This part keeps a pool cleaner upright in the water: it holds a float behind the leaning barrel and a weight in front.

Stations are along the barrel's axis, x forward.
- Foam core: 67 x 31 x 40 mm, centred at x = -74, station 104, its long axis 61 degrees from square to the barrel, rising toward it.
- Ballast: an oval slug 45 x 29 mm and 43 mm long across the cleaner, centred at x = 88, station 87.
- Barrel: 61 mm across, ending at station 181, with a key at the back 4 mm wide, to radius 32 and up to station 164. Its end has a gate scar at the back.
- A nut presses down at station 185, with a face that rises 0.3 mm outward. Its skirt, of radius 27 with two teeth to 27.8, reaches down into the barrel. Its two cams, 19 mm wide and reaching to radius 28.6, must pass through on the way in, at 140 and 320 degrees from the front, counted from x toward y.
- The cover round the barrel tapers from radius 37 at station 43 to 32.8 at station 176. It has a T-slot in front, open upward, for a head 8.4 mm wide at x = 35.6 to 37.5, down to station 105.
- Caps, welded on from both sides: domes 74.6 x 38.2 mm at the foot over the foam, and oval lids 48.5 x 32.5 mm, sunk 2 mm, over the ballast.

People lift the cleaner by the float with 100 N, and the weight takes 60 N sideways. Expect sun and chlorine. We make 30,000 a year.

Float and weight must keep their places relative to the barrel, so one injection moulding in ASA joins them. It parts on its plane of symmetry, and a single core forms the collar's bore and keyway. The nut's seat on top rises outward by about 0.25 mm across the lip, which would catch the two halves as they open, so a slide from above must form it.

The collar slips over the barrel with 0.25 mm of clearance at the top. An inward lip, 4 mm high, lies on the barrel's end, where the nut clamps it; two ways through the lip let the cams pass.

The float arm flares into the collar, where the bending is greatest. Pockets on both sides leave a web of 3.2 mm, which keeps the arm deep without thick sections. I estimate up to 29 MPa there at 100 N, against a yield of about 42, still to be tested.

In front, a 4 mm web under a sweeping bead carries the weight's pod. Its T-head slides into the cover's slot and takes part of a side knock. The pod is 52 mm wide and pocketed down to ribs round the ballast's sleeve. Both rooms open at the sides for loading and are shaped to receive caps.

The model, in build123d:

```python
"""Float and weight frame."""

import math
from build123d import *

draft = 0.6
play = 0.3
seat = 43
body_top = 181
body_r = 30.5
socket_r = 27.2  # the socket in the barrel's end, which takes the nut's skirt
key_w, key_r, key_span = 4, 32, (100, 164)
shroud_r = (37, 32.8)  # the cover's radius at its seat and at its top
shroud_top = 176
collar_top, collar_r = 185, (32.4, 33.2, 34.6)
sweep_line = [(-55, 136), (-44, 147), (-34, 155.5), (-20, 164), (-8, 169), (9, 173.5), (25, 176), (38, 176.5), (52, 173), (67, 163.5), (87, 142.5), (103.3, 117.5)]
sweep_edge = [(-58, 9.5), (-46, 11.5), (-35, 17), (-26, 25.3), (-14, 33.3), (0, 35.8), (14, 33), (25, 25.2), (32, 17), (41, 11.5), (54, 9.5), (70, 10), (90, 13.5), (108, 18)]
sweep_t, web_t = 3.5, 4
tee_x, tee_span, tee_w = (35.6, 37.5), (105, 127), 8.4  # the head on the web that slides into the cover
float_at, float_tilt = (-74, 104), 61
float_band, float_bore, float_w = (39, 21), (35.3, 17), 18
float_dome = [(0, 37.3, 19.1), (1.5, 37.15, 19.05), (4.5, 35.9, 18.1), (8, 32.2, 15.7), (11, 25.5, 11.8), (13, 16, 6.8)]  # height, half axes
arm_rows = [((-81.5, 127.5), (-64, 124), 7, 8, 0.07), ((-69.5, 140.8), (-55, 136), 6.8, 8.7, 0.07), ((-57.7, 152), (-44, 147), 6.8, 10.5, 0.07), ((-46, 162.5), (-34, 155.5), 8.5, 15, 0.1),
            ((-37.6, 172.2), (-22, 163), 13, 22, 0.2), ((-31.6, 184.6), (-10, 168.2), 18, 27, 0.36)]  # crest, keel, their half widths, the crown's share of the depth
arm_web = 3.2
arm_pockets = [[(-65.5, 137.6), (-66.2, 139.3), (-58, 147.2), (-49.8, 144.2), (-54.2, 139.4)], [(-56.3, 148.8), (-48, 156), (-40.8, 152.1), (-48, 145.7)], [(-46.4, 157.5), (-39.5, 164.6), (-35.7, 169.2), (-34.4, 168.8), (-34.9, 156.8), (-39.1, 153.6)]]
gusset = [(-56, 134), (-54, 122), (-48.5, 130.2), (-42.3, 137), (-35, 148), (-35, 154), (-44, 146.5)]
gusset_pockets = [[(-52.3, 135.7), (-49.8, 133), (-45.4, 137.6), (-47.9, 140.5)], [(-46.7, 141.8), (-44.2, 139), (-38.2, 148.2), (-38.9, 149)]]
web_eye = [(46, 167), (58, 164.5), (70, 154.5), (77, 142.5), (74, 131.5), (62, 128), (48, 135), (41, 153)]
web_slot = [(52, 102), (55, 117), (86, 123), (86, 116.5), (69, 110)]
pod_roof = [(43.5, 94), (58, 103), (72, 109.5), (88, 115.5), (103.5, 120)]
pod_belly = [(111.5, 108.5), (117, 96), (115.3, 83), (107.3, 72.5), (95, 68), (82, 68), (68, 73.5), (55, 83.5)]
pod_pockets = [[(47.7, 93.6), (56.5, 99.2), (70, 90), (64.5, 79.5)], [(58.5, 100.3), (71, 106.3), (79, 98), (71.5, 91.5)], [(73, 107.2), (84, 111.3), (90, 100), (81, 99)], [(86.2, 112.1), (102.5, 117), (109.3, 107.6), (114.2, 96), (112.6, 89), (92, 100)]]
pod_w, pod_roof_w = 52, 34
ballast_at, hatch, cap_t = (88, 87), (24.5, 16.5), 2
pod_room = (hatch[0] - 1.9, hatch[1] - 1.9)
nut_seat_rise = 0.3
cam_w = 19
cam_r = 28.6
lock_turn = 50
tooth = 0.5


def inset_points(points, inset):
    """The corners of a closed line, moved inward."""
    ring = [Vector(*p) for p in points]
    turn = math.copysign(1, sum(a.cross(b).Z for a, b in zip(ring, ring[1:] + ring[:1])))
    moved = []
    for before, here, after in zip(ring[-1:] + ring, ring, ring[1:] + ring[:1]):
        m, n = (Vector(0, 0, turn).cross(way.normalized()) for way in (here - before, after - here))
        moved.append(here + (m + n) * (inset / (1 + m.dot(n))))
    return moved


def outline(*runs, inset=0, on=Plane.XZ):
    """A face bounded by corners (tuples) and smooth runs (lists); one run alone closes on itself."""
    runs = [run if isinstance(run, list) else [run] for run in runs]
    points = list(dict.fromkeys(p for run in runs for p in run))
    place = dict(zip(points, inset_points(points, inset)))
    edges = [Edge.make_spline([place[p] for p in run], periodic=len(runs) == 1) for run in runs if len(run) > 1]
    if len(runs) > 1:
        edges += [Edge.make_line(place[a[-1]], place[b[0]]) for a, b in zip(runs, runs[1:] + runs[:1]) if a[-1] != b[0]]
    return on * Face(Wire(edges))


def oval(a, b, on):
    return on * Face(Wire([Edge.make_ellipse(a, b)]))


def beside(line, by):
    """An open line moved to its left."""
    moved = []
    for k, (x, y) in enumerate(line):
        (x0, y0), (x1, y1) = line[max(k - 1, 0)], line[min(k + 1, len(line) - 1)]
        length = math.hypot(x1 - x0, y1 - y0)
        moved.append((x - by * (y1 - y0) / length, y + by * (x1 - x0) / length))
    return moved


def taper(depth):
    return depth * math.tan(math.radians(draft))


def side(y):
    """The plane at y, drawn on in x and station."""
    return Plane.XZ.offset(-y)


def drafted(runs, y0, y1, pocket=False):
    """The two ends of a wall that narrows, or of a pocket that widens, from y0 to y1."""
    return [outline(*runs, on=side(y0)), outline(*runs, inset=taper(y1 - y0) * (-1 if pocket else 1), on=side(y1))]


def float_plane(y):
    return Plane((float_at[0], y, float_at[1]), (math.cos(math.radians(float_tilt)), 0, math.sin(math.radians(float_tilt))), (0, 1, 0))


def pod_plane(y):
    return Plane((ballast_at[0], y, ballast_at[1]), (1, 0, 0), (0, 1, 0))


def shroud_radius(station):
    return shroud_r[0] + (shroud_r[1] - shroud_r[0]) * (station - seat) / (shroud_top - seat)


def rib_sections(*rows, turn=0):
    """Sections of a radial rib or slot, from rows of height, inner and outer radius, and half thickness."""
    return [outline((r0, -t), (r1, -t), (r1, t), (r0, t), on=Plane.XY.offset(z)).rotate(Axis.Z, turn) for z, r0, r1, t in rows]


def keyway_sections(start, room):
    end = key_span[1] + 1
    return rib_sections(*[(s, 28, key_r + more, key_w / 2 + more) for s, more in ((start, room + taper(end - start)), (end, room))], turn=180)


def cam_ways(start, end, more=0):
    """The two grooves that the nut's cams go in by; they widen from start to end."""
    wider = more + taper(abs(end - start))
    with BuildPart(mode=Mode.PRIVATE) as ways:
        revolve(outline((0, start), (cam_r + 0.15 + more, start), (cam_r + 0.15 + wider, end), (0, end)), Axis.Z)
        loft(rib_sections((start, -32, 32, cam_w / 2 + 0.5 + more), (end, -32, 32, cam_w / 2 + 0.5 + wider), turn=90 + lock_turn), mode=Mode.INTERSECT)
    return ways.part


def over_sweep(drop):
    line = beside(sweep_line[:9], -drop)
    return outline(line, (line[-1][0], 220), (line[0][0], 220))


def arm_section(crest, keel, crest_w, keel_w, crown):
    def across(share, y):
        return (crest[0] + (keel[0] - crest[0]) * share, y, crest[1] + (keel[1] - crest[1]) * share)

    corners = [across(crown, crest_w), across(1, keel_w), across(1, 0), across(0, 0)]
    return Face(Wire([Edge.make_bezier(corners[-1], across(crown / 10, crest_w * 0.55), corners[0]), *(Edge.make_line(a, b) for a, b in zip(corners, corners[1:]))]))


a, b = float_band
with BuildPart() as half:
    # Float arm, which flares into the collar, with pockets down to its web
    loft([arm_section(*row) for row in arm_rows])
    loft(drafted(gusset, 0, 7.5))
    for pocket in arm_pockets + gusset_pockets:
        loft(drafted(pocket, arm_web / 2, 30, pocket=True), mode=Mode.SUBTRACT)
    # Float band
    loft([oval(a - less, b - less, float_plane(y)) for y, less in ((0, 0), (float_w / 4, 0.35), (float_w / 2, 1.2))])
    # Collar
    with BuildPart():
        revolve(outline((0, 145), (collar_r[2], 145), (collar_r[1], 177), (collar_r[0], collar_top - 0.3), (collar_r[0] - 0.6, collar_top + nut_seat_rise), (socket_r, collar_top), (0, collar_top)), Axis.Z, 180)
        extrude(over_sweep(0), 50, both=True, mode=Mode.INTERSECT)
    # The bead that sweeps from the float round the collar and down to the weight
    with BuildPart():
        loft([outline(beside(sweep_line, t), beside(sweep_line, -t)[::-1], on=side(y)) for y, t in ((0, sweep_t / 2), (40, sweep_t / 2 - taper(40)))])
        extrude(outline(sweep_edge, (sweep_edge[-1][0], -1), (sweep_edge[0][0], -1), on=Plane.XY.offset(100)), 90, dir=(0, 0, 1), mode=Mode.INTERSECT)
    # Web between bead, cover and pod
    with BuildPart():
        loft(drafted([(shroud_radius(shroud_top) + play, shroud_top + 0.5), sweep_line[7:], (72, 108), (45, 94.2), (41.5, 102.5), (shroud_radius(104) + play, 104)], 0, web_t / 2))
        for opening in ([web_eye], web_slot):
            loft(drafted(opening, -0.1, web_t, pocket=True), mode=Mode.SUBTRACT)
    loft(drafted([(tee_x[0], tee_span[0]), (tee_x[1], tee_span[0]), (tee_x[1], tee_span[1]), (tee_x[0], tee_span[1])], 0, tee_w / 2))
    # Weight pod: its walls fall back toward the roof, and ribs carry the ballast's sleeve
    with BuildPart():
        loft(drafted([pod_roof, [pod_roof[-1], *pod_belly, pod_roof[0]]], 0, pod_w / 2))
        split(bisect_by=Plane((ballast_at[0], pod_w / 2, ballast_at[1] + 5), z_dir=(-0.39 * (pod_w - pod_roof_w) / 2, 22, 0.92 * (pod_w - pod_roof_w) / 2)), keep=Keep.BOTTOM)
        for pocket in pod_pockets:
            loft(drafted(pocket, 1.2, 30, pocket=True), mode=Mode.SUBTRACT)
        loft([oval(hatch[0] + wall, hatch[1] + wall, pod_plane(y)) for y, wall in ((0, 1.2 + taper(pod_w / 2)), (pod_w / 2, 1.2))])
    # Rooms for ballast and float, with the seats of their caps
    for (half_x, half_z), y0, y1 in ((pod_room, 0, pod_w / 2), (hatch, pod_w / 2 - cap_t, pod_w)):
        loft([oval(half_x + taper(y - y0), half_z + taper(y - y0), pod_plane(y)) for y in (y0 - (y0 == 0), y1)], mode=Mode.SUBTRACT)
    loft([oval(float_bore[0] + more, float_bore[1] + more, float_plane(y)) for y, more in ((-1, -taper(11)), (float_w / 2 + 1, 0))], mode=Mode.SUBTRACT)
    loft([oval(float_dome[0][1] + more, float_dome[0][2] + more, float_plane(y)) for y, more in ((float_w / 2, 0.2), (20, 0.6))], mode=Mode.SUBTRACT)
with BuildPart() as frame:
    add(half.part)
    mirror(about=Plane.XZ)
    # Bore for the barrel, lip for the nut with the ways of its cams, keyway
    revolve(outline((0, 140), (body_r + 0.25 + taper(41), 140), (body_r + 0.25, body_top), (socket_r + tooth + 0.25, body_top), (socket_r + tooth + 0.2, collar_top + 1), (0, collar_top + 1)), Axis.Z, mode=Mode.SUBTRACT)
    add(cam_ways(collar_top + 1, body_top - 1, 0.1), mode=Mode.SUBTRACT)
    loft(keyway_sections(146, 0.2), mode=Mode.SUBTRACT)
    # The lip is relieved over the gate scar on the barrel's end
    loft(rib_sections((body_top - 1, 26, body_r, 3.6), (body_top + 0.4, 26, body_r, 3.5), turn=180), mode=Mode.SUBTRACT)

result = frame.part
```
